- Right half of a survey drone's horizontal tail, bonded to the tail cone.
- Datum: leading edge at the root; x aft, y outboard, z up.
- Root section on the cone: 190 mm chord, set at 3°.
- Carbon spar, 6 mm, at x 97, z -5.5, reaching to y 210.
- Elevator: hinge line at x 147, from y 6 to 205; ±20°. Hinges with 3 mm legs, 11 mm long, at y 22, 78, 133 and 189.
- Elevator servo, 29 x 12 x 30 mm, 40 mm across its lugs, with a 15 mm arm and an 80 mm pushrod at y 49. It must be replaceable.
- Its lead leaves the cone through a 9 mm hole at x 33.
- Gusts load it with about 10 N, 110 mm from the root.
- Far behind the balance point, so weight hurts twice.
- 100 a year.

The bending moment is only 10 N x 0.11 m = 1.1 N m, which the 6 mm spar takes alone: with a 4 mm bore its section modulus is 17 mm³, so it sees 65 MPa. The rest can be moulded bead foam, the lightest way to hold the section.

The section is symmetric and about 10% thick, since the tail must push both up and down. The chord tapers from 190 to 132 mm at y 236, and a rounded tip ends at y 260. The panel stays solid: between skins of 5 mm, which the beads need, a hollow would be only 4 to 10 mm high, and it would need a glued cover.

Servo pocket and lead groove open downward, so the mould draws and the servo can be prised out from below. The pocket is 12 mm deep, the servo's own thickness. A side core forms the 6.2 mm spar bore from the root. The elevator's recess leaves 1 mm at each end, and its hinge holes are drilled in a jig.

The part in CadQuery (millimetres):

```python
"""Tailplane right. Drawn in the aircraft's coordinates: the brief's datum, the leading edge at the root, lies at x 651, y 52, z 128.3."""

from math import radians, sqrt, tan
import cadquery as cq

GLUE = 0.1  # bond line round a glued piece
EDGE = 3.2  # trailing edge
TAIL_ROOT = 52
# rows: y, x, z, chord, incidence, thick
TAIL_TIP = [(288, 708, 124.5, 132, 3, 1), (299, 713, 124.2, 127, 3, 0.95), (307, 724, 123.6, 116, 3, 0.8), (312, 742, 122.7, 97, 3, 0.5)]
TAILPLANE = ((TAIL_ROOT, 651, 128.3, 190, 3, 1), TAIL_TIP[0])
SPAR_X, SPAR_Z, SPAR_D, SPAR_END = 748, 122.8, 6, 262
ELEVATOR_START, ELEVATOR_END = (798, 58), (798, 257)
ELEVATOR_HORN = 101
ELEVATOR_HINGES = (74, 130, 185, 241)
HINGE_D, HINGE_LEG, HINGE_GAP = 3, 11, 0.6
HORN_EYE = (2, -17)
HORN_X = 12
SERVO_ARM = 15
PUSHROD = 80
TAIL_LEAD_X = 684


def foil_point(row, u, side):
    """The point at the fraction u of the chord on the upper (1) or lower (-1) face, or midway (0)."""
    y, x, z, chord, incidence, thick = row
    half = 5 * (0.2969 * sqrt(u) - 0.126 * u - 0.3516 * u ** 2 + 0.2843 * u ** 3 - 0.1036 * u ** 4)  # NACA four-digit thickness
    rise, edge = side * 0.1 * half, side / 2
    return cq.Vector(x + u * chord, y, z + chord * (rise * thick - u * tan(radians(incidence))) + edge * u * EDGE)


def row_at(panel, y):
    a, b = panel
    t = (y - a[0]) / (b[0] - a[0])
    return [p + (q - p) * t for p, q in zip(a, b)]


def on_skin(x, y, side):
    row = row_at(TAILPLANE, y)
    lead, chord = row[1], row[3]
    return foil_point(row, (x - lead) / chord, side)


ROUND_FOIL = [((k / 20) ** 2, 1 if k < 0 else -1) for k in range(-20, 21)]  # from the trailing edge over the top and back


def foil(row):
    points = [foil_point(row, u, side) for u, side in ROUND_FOIL]
    skin = cq.Edge.makeSpline(points, parameters=list(range(len(points))))
    return cq.Wire.assembleEdges([skin, cq.Edge.makeLine(points[-1], points[0])])


def lofted(run):
    """A solid through a run of rows: straight between two rows, smooth through more."""
    return cq.Workplane(obj=cq.Solid.makeLoft([foil(row) for row in run], len(run) == 2))


def groove(points, width, depth):
    """A cable groove from below, along points on a lower face."""
    section = [(-width / 2, -12), (width / 2, -12), (width / 2, depth), (-width / 2, depth)]
    wires = [cq.Wire.makePolygon([p + cq.Vector(x, 0, z) for x, z in section], close=True) for p in points]
    return cq.Workplane(obj=cq.Solid.makeLoft(wires, True))


def spar_hole(start, end):
    return cq.Workplane("XZ", origin=(SPAR_X, start, SPAR_Z)).circle(SPAR_D / 2 + GLUE).extrude(start - end)


def hinge_frame(y):
    """On the hinge line at that station: x aft and level, y along the hinge; the linkage lies toward -z."""
    a, b = on_skin(*ELEVATOR_START, 0), on_skin(*ELEVATOR_END, 0)
    way = (b - a).normalized()
    aft = cq.Vector(way.y, -way.x, 0).normalized()
    return cq.Plane(a + (b - a) * ((y - a.y) / (b.y - a.y)), aft, aft.cross(way))


def flap_length():
    return (hinge_frame(ELEVATOR_END[1]).origin - hinge_frame(ELEVATOR_START[1]).origin).Length


def hinge_hole(y):
    """A blind hole for the hinge's leg, with the drill's point."""
    d = HINGE_D + GLUE
    bottom = -HINGE_GAP - HINGE_LEG
    return (
        cq.Workplane(hinge_frame(y))
        .polyline([(1 - HINGE_GAP, 0), (1 - HINGE_GAP, d / 2), (bottom, d / 2), (bottom - 0.3 * d, 0)])
        .close()
        .revolve(360, (0, 0), (1, 0))
    )


def servo_place():
    """The servo's axis in the frame of the hinge at the horn."""
    frame = hinge_frame(ELEVATOR_HORN)

    def height(x, side):
        p = frame.toWorldCoords((x, 0, 0))
        return on_skin(p.x, p.y, side).z - frame.origin.z

    drop, shaft = height(HORN_X, 0), height(-PUSHROD, -1) + 6
    eye_x, eye_z = HORN_EYE[0], HORN_EYE[1] + drop
    return eye_x - sqrt(PUSHROD ** 2 - (shaft - SERVO_ARM - eye_z) ** 2), 0, shaft


def servo_pocket():
    x, y, z = servo_place()
    outline = (
        cq.Sketch()
        .push([(-8, -19)])
        .rect(29 + 2 * GLUE, 30 + 2 * GLUE)
        .reset()
        .push([(-8, -9.7)])
        .rect(41, 6)
        .reset()
        .push([(0, 1)])
        .rect(30, 16)
        .reset()
        .clean()
    )
    return (
        cq.Workplane(hinge_frame(ELEVATOR_HORN))
        .transformed(offset=(x, y, z + 6))
        .placeSketch(outline)
        .extrude(-24)
    )


def flap_notch():
    return (
        cq.Workplane(hinge_frame(ELEVATOR_START[1]))
        .transformed(offset=(-HINGE_GAP, -1, -40))
        .box(90 + HINGE_GAP, flap_length() + 2, 80, centered=False)
    )


def tailplane_rooms():
    lead = groove([on_skin(x, y, -1) for x, y in ((TAIL_LEAD_X, TAIL_ROOT - 1), (TAIL_LEAD_X + 2, 60), (700, 72))], 12, 9)
    return [servo_pocket(), lead, flap_notch()]


def tailplane_bores():
    """Formed by a side core."""
    return [spar_hole(TAIL_ROOT - 60, SPAR_END + 1)]


def make_tailplane_right():
    tailplane = lofted(TAILPLANE).union(lofted(TAIL_TIP), clean=False)
    for room in tailplane_rooms() + tailplane_bores():
        tailplane = tailplane.cut(room, clean=False)
    for y in ELEVATOR_HINGES:
        tailplane = tailplane.cut(hinge_hole(y), clean=False)
    return tailplane


result = make_tailplane_right()
```
